Where a signal lead enters the metal box of a drone's speed controller, the hole must be sealed.

- Wall: 3.6 mm thick at the hole. Datum: its outer face.
- Hole: 7.4 mm, so that the lead's small plug can pass.
- Lead: round, 4 mm in diameter, with a soft jacket. The seal can be threaded on before the plug is fitted.
- Outside, the lead bends away soon after the wall and shakes with the motor; it must not chafe on the hole's edge.
- Strong water jets from any side (IPX6), fertiliser, -10 to 40 °C.
- It is pushed in from outside by hand and must stay in without glue.
- Volume: 20,000 a year.

Silicone is soft enough to seal on both the lead and the hole, and stays so in frost. The part is compression moulded as one round body.

The neck in the wall is 7.9 mm across and 3.8 mm long, 0.2 mm more than the wall, with a 3.6 mm bore. Its rubber is 2.15 mm thick when free, and has only 1.7 mm between lead and hole, so it is squeezed by about 20%. That seals both surfaces without a clamp.

Inside the wall a barb widens to 8.6 mm, 1.2 mm more than the hole, and keeps the grommet from being pulled out. Its front tapers to 7.2 mm; the lead stretches that to about 7.4 mm, the hole's own size, so it is started by hand with a twist. Outside, a shoulder of 8.6 mm stops it at the right depth.

From that shoulder a sleeve runs 8 mm along the lead and narrows to 7.4 mm. It keeps the jacket off the metal edge and spreads the bend.

CAD program (FreeCAD, mm):

```python
"""Signal grommet."""

import FreeCAD as App
import Part
from FreeCAD import Vector

ESC_L = 185
ESC_WALL = 3.5
SEAL_RIM = 0.6
SIGNAL_GROMMET_L = 8
SIGNAL_D = 4
SIGNAL_HOLE = 7.4
END_WALL = (-ESC_L / 2 + 0.2, -ESC_L / 2 + ESC_WALL + 0.5)  # the neck's two ends, measured along the box from its middle


def turned(half_section):
    """The solid of a half section (radius, z) about the z axis."""
    points = [Vector(r, 0, z) for r, z in half_section]
    face = Part.Face(Part.makePolygon(points + points[:1]))
    body = face.revolve(Vector(0, 0, 0), Vector(0, 0, 1), 360)
    return Part.makeSolid(body.Shells[0])


WALL_T = END_WALL[1] - END_WALL[0]
lead = SIGNAL_D
hole = SIGNAL_HOLE
length = SIGNAL_GROMMET_L

bore, neck, rim = lead / 2 - 0.2, hole / 2 + 0.25, hole / 2 + SEAL_RIM

result = turned([
    (bore, -WALL_T - 2),
    (neck - 0.35, -WALL_T - 2),
    (rim, -WALL_T - 0.5),
    (rim, -WALL_T),
    (neck, -WALL_T),
    (neck, 0),
    (rim, 0),
    (rim - 0.6, length),
    (bore, length),
])
Part.show(result)
```
